- Holds the cable junction on a robot's swivelling turret, and anchors the conduit that leads on to the arm.
- Datum: swivel axis on the turret's machined face, z away from the face. The turret hangs, so z points to the floor; "up" here means along z. Two M6 threads lie at x −114, y ±22.
- Cables rise near the axis and plug into a junction block of 64 x 90 x 44 mm from the +x side. The block has two M4 screws 76 mm apart.
- The conduit leaves towards −y at x −52, z 61, through an M50 x 1.5 fitting with 12 mm of thread. Its nut is 6 mm thick and 60 mm across flats.
- A motor's side stands at y 47.
- An M6 earth screw is needed.
- Conduit pull: allow 100 N any way.
- Dust and spatter. 60 a year.

One bent sheet does the work of bracket and cover. The back stands upright, 90 mm wide and 195 mm high, which leaves 2 mm to the motor. A foot bent backward takes the two M6 screws, where a driver can reach them. Two sides and a top fold forward round the block, and the front stays open for plugging.

The sheet is 4 mm S355, laser cut, bent and powder coated. The threads, and a 16 mm spot round the earth thread on the front, are masked and stay bare, since the coat would insulate the earth lug. A 100 N pull is worst when it points up and back, square to the line from the screws to the conduit: 62 mm along x and 61 mm of height make a lever of 87 mm, and so 8.7 N m. Between and beside its two 6.6 mm holes the foot has 58.8 mm of width left: 8,700 / 157 = 55 MPa, and S355 yields at 355 MPa. Four millimetres also carries the M4 and M6 threads directly, and leaves room for the nut on the fitting's 12 mm thread.

The conduit's side is 92 mm deep. Its 50.5 mm hole sits 48 mm from the back, so the nut's corners clear the inner bend by at least 5 mm. The block sits above the nut, with 9 mm free on each side.

CAD program (FreeCAD, mm):

```python
"""Cable hood, drawn with its back flat on z = 0. The origin is the middle of the back's rear face, at x -100, y 0, z 97.5 from the brief's datum; x here is the datum's y, y its z, and z its x."""

import math

import FreeCAD as App
import Part
from FreeCAD import Vector

X, Y, Z = Vector(1, 0, 0), Vector(0, 1, 0), Vector(0, 0, 1)
CLEARANCE = {6: 6.6}

THICK = 4
SIZE = (90, 195)
# the way each flange lies from the middle, its height (negative: downward), its span along the edge
FLANGES = ((0, 64, (-70, 88)), (180, 92, (-88, 70)), (90, 92, (-36, 36)), (270, -27, (-36, 36)))
CONDUIT_HOLE = 50.5
HOOD_PORT = Vector(-SIZE[0] / 2, -36.5, 48)
HOOD_EARTH = Vector(27, -60, 0)
HOOD_SCREWS = [Vector(x, -SIZE[1] / 2, -14) for x in (-22, 22)]
JUNCTION_SCREWS = [Vector(0, 43.5 + y, 0) for y in (-38, 38)]


def rod(d, z0, z1, at, way=Z):
    """A cylinder along `way`, from z0 to z1 as measured from the point `at`."""
    return Part.makeCylinder(d / 2, z1 - z0, at + way * z0, way)


def bent(angle, height, span):
    """A flange with its bend. The inner bend radius is one thickness."""
    t, edge, high = THICK, SIZE[angle % 180 // 90] / 2, abs(height)
    bend = edge - 2 * t
    slant = math.sqrt(0.5)

    def point(u, v):
        return Vector(u, span[0], v if height > 0 else t - v)

    def arc(start, radius, end):
        middle = point(bend + radius * slant, 2 * t - radius * slant)
        return Part.Arc(start, middle, end).toShape()

    outer0, outer1 = point(bend, 0), point(edge, 2 * t)
    top0, top1 = point(edge, high), point(edge - t, high)
    inner0, inner1 = point(edge - t, 2 * t), point(bend, t)
    profile = Part.Wire([
        arc(outer0, 2 * t, outer1),
        Part.LineSegment(outer1, top0).toShape(),
        Part.LineSegment(top0, top1).toShape(),
        Part.LineSegment(top1, inner0).toShape(),
        arc(inner0, t, inner1),
        Part.LineSegment(inner1, outer0).toShape(),
    ])
    flange = Part.Face(profile).extrude(Y * (span[1] - span[0]))
    return flange.rotated(Vector(0, 0, 0), Z, angle)


def folded():
    """The floor and its flanges."""
    x1, y1 = SIZE[0] / 2 - 2 * THICK, SIZE[1] / 2 - 2 * THICK
    floor = Part.makeBox(2 * x1, 2 * y1, THICK, Vector(-x1, -y1, 0))
    return floor.multiFuse([bent(*flange) for flange in FLANGES]).removeSplitter()


holes = [rod(CONDUIT_HOLE, -5, 5, HOOD_PORT, X)]
holes += [rod(CLEARANCE[6], -1, THICK + 1, place, Y) for place in HOOD_SCREWS]
holes += [rod(4, -1, THICK + 1, place) for place in JUNCTION_SCREWS]
holes.append(rod(6, -1, THICK + 1, HOOD_EARTH))

result = folded().cut(holes)
Part.show(result)
```
